Close the rear end of a spring cylinder on an industrial robot against dirt and fingers; no spring force reaches this end. The cylinder's rear face is cast, flat out to Ø112 mm, with a Ø76 mm opening and four M5 threads on a Ø94 mm circle. Inside, a Ø30 mm screw head on the moving rod comes to 1.8 mm from the plane of that face. At the other end a Ø40 mm rod slides 251 mm in or out in about a second, and the air that it displaces has to pass here. Dust and coolant mist surround it. Yearly need: 300.

With no load to carry, a flat disc of 3 mm S235 is enough. Flat also matters inside: a dished or ribbed cap could meet the screw head, which stops 1.8 mm short.

The diameter is 110 mm, 1 mm inside the edge of the cast face all round, and leaves a 17 mm wide ring of contact about the opening. Four 5.5 mm holes take the M5 screws.

A fifth 5.5 mm hole in the middle is the vent. The rod displaces π/4 × 40² × 251 mm³ = 0.32 litre a stroke. Through 24 mm² in one second that is about 13 m/s, which builds no pressure worth counting. Even with the screw head at its nearest, the gap round the hole is at least π × 5.5 × 1.8 = 31 mm², so the vent stays open.

All five holes have one size and are laser cut with the outline. The disc is then tumbled and painted.

CAD program (CadQuery, mm):

```python
"""Barrel cap."""

import cadquery as cq

METRIC = {
    3: (0.5, 2.5, 3.4, 5.5, 2.5, 6.5),
    4: (0.7, 3.3, 4.5, 7, 3, 8),
    5: (0.8, 4.2, 5.5, 8.5, 4, 10),
    6: (1, 5, 6.6, 10, 5, 11),
    8: (1.25, 6.8, 9, 13, 6, 15),
    10: (1.5, 8.5, 11, 16, 8, 18),
    12: (1.75, 10.2, 13.5, 18, 10, 20),
    16: (2, 14, 17.5, 24, 14, 26),
    20: (2.5, 17.5, 22, 30, 17, 33),
    27: (2, 25, 30, 40, 19, 43),
}

BARREL_CAP = (110, 3)

cap = (
    cq.Workplane("XY")
    .circle(BARREL_CAP[0] / 2)
    .extrude(BARREL_CAP[1])
    .faces(">Z")
    .workplane(origin=(0, 0, BARREL_CAP[1]))
    .hole(METRIC[5][2])  # the middle one is the vent
    .faces(">Z")
    .workplane(origin=(0, 0, BARREL_CAP[1]))
    .polarArray(94 / 2, 45, 360, 4)
    .hole(METRIC[5][2])
)

result = cap
```
